An operator's console on four castors stands beside a cutting machine. Design the leg for two of its corners, diagonally opposite; that makes 50 a year.

The datum is the middle of the console's foot, at floor level, with x to the right and y to the rear. Under the console sits a stainless cradle with an upright flange, 6.35 mm thick. Its front face is at y = -135 and reaches from x = -130 to 130 and up to 232 mm; its upper corners are rounded to 25 mm. The leg starts there. It ends on a round castor boss, 31.75 mm across, whose top is 86 mm above the floor at x = -225, y = -345.

Console and a leaning operator can put 400 N on one castor. The floor is wet and gets hosed down. The leg is in full view.

A single bent tube gets from flange to castor with a weld at each end and no joint between. It is stainless 304, 28.575 mm with a 2 mm wall, which stands the wet floor unpainted and can be polished.

The tube leaves the flange square, at x = -95 and 207 mm up, where its whole end lies on the plate inside the rounded corner. It runs forward, turns outward and slightly down, and then drops upright onto the boss. Both bends have a 60 mm radius, about twice the diameter, so one bending tool makes them. At least 44 mm of straight tube remains at each end.

The flange end is loaded most. The castor stands 210 mm in front of it and 130 mm to the side, so 400 N gives 84 N m of bending and 52 N m of twist. That is 81 and 25 MPa, together 92 MPa, under half of the steel's yield of about 205.

CAD program (OpenSCAD, mm):

```openscad
// Left console leg.

$fn = 96;

FRONT = [0, -1, 0];
T6 = 6.35;
CASTOR_H = 70;
CRADLE_HALF = 129;
CONSOLE_TUBE = [28.575, 2];
CONSOLE_TUBE_R = 60;
CASTOR_BOSS = [31.75, 16];
CONSOLE_LEG = [
    [95, -CRADLE_HALF - T6, 207],
    [95, -205, 207],
    [225, -345, 183],
    [225, -345, CASTOR_H + CASTOR_BOSS[1]]
];  // the right front one, from the foot's middle
BEND_STEPS = 40;

function console_leg_line(side) = [for (p = CONSOLE_LEG) [side * p.x, p.y, p.z]];

function unit(v) = v / norm(v);

// v turned by angle a about the unit axis k
function turn(v, k, a) = v * cos(a) + cross(k, v) * sin(a) + k * (k * v) * (1 - cos(a));

// Stations [centre, u, v] round the corner p1, where u and v span the tube's section
function bend(p0, p1, p2, r, u, v) =
    let (
        a = unit(p1 - p0),
        b = unit(p2 - p1),
        k = unit(cross(a, b)),
        angle = acos(a * b),
        inward = cross(k, a),
        centre = p1 - a * r * tan(angle / 2) + inward * r
    )
    [for (i = [0:BEND_STEPS])
        let (t = angle * i / BEND_STEPS)
        [centre - r * turn(inward, k, t), turn(u, k, t), turn(v, k, t)]];

function ring(station, r) =
    [for (i = [0:$fn - 1])
        let (t = 360 * i / $fn)
        station[0] + r * (cos(t) * station[1] + sin(t) * station[2])];

// Tube through the stations: out along the outside, back along the bore
module tube(stations, d, wall) {
    n = $fn;
    last = len(stations) - 1;
    rings = concat(
        [for (s = stations) ring(s, d / 2)],
        [for (i = [last:-1:0]) ring(stations[i], d / 2 - wall)]
    );
    m = len(rings);
    polyhedron(
        points = [for (r = rings) each r],
        faces = [
            for (s = [0:m - 1], i = [0:n - 1])
                let (
                    s2 = (s + 1) % m,
                    i2 = (i + 1) % n,
                    a = s * n + i,
                    b = s2 * n + i,
                    c = s2 * n + i2,
                    e = s * n + i2
                )
                each [[a, b, c], [a, c, e]]
        ],
        convexity = 6
    );
}

module console_leg(side) {
    points = console_leg_line(side);
    u = [1, 0, 0];
    v = cross(FRONT, u);
    upper = bend(points[0], points[1], points[2], CONSOLE_TUBE_R, u, v);
    mid = upper[BEND_STEPS];
    lower = bend(points[1], points[2], points[3], CONSOLE_TUBE_R, mid[1], mid[2]);
    end = lower[BEND_STEPS];
    tube(
        concat([[points[0], u, v]], upper, lower, [[points[3], end[1], end[2]]]),
        CONSOLE_TUBE[0],
        CONSOLE_TUBE[1]
    );
}

side = -1;

console_leg(side);
```
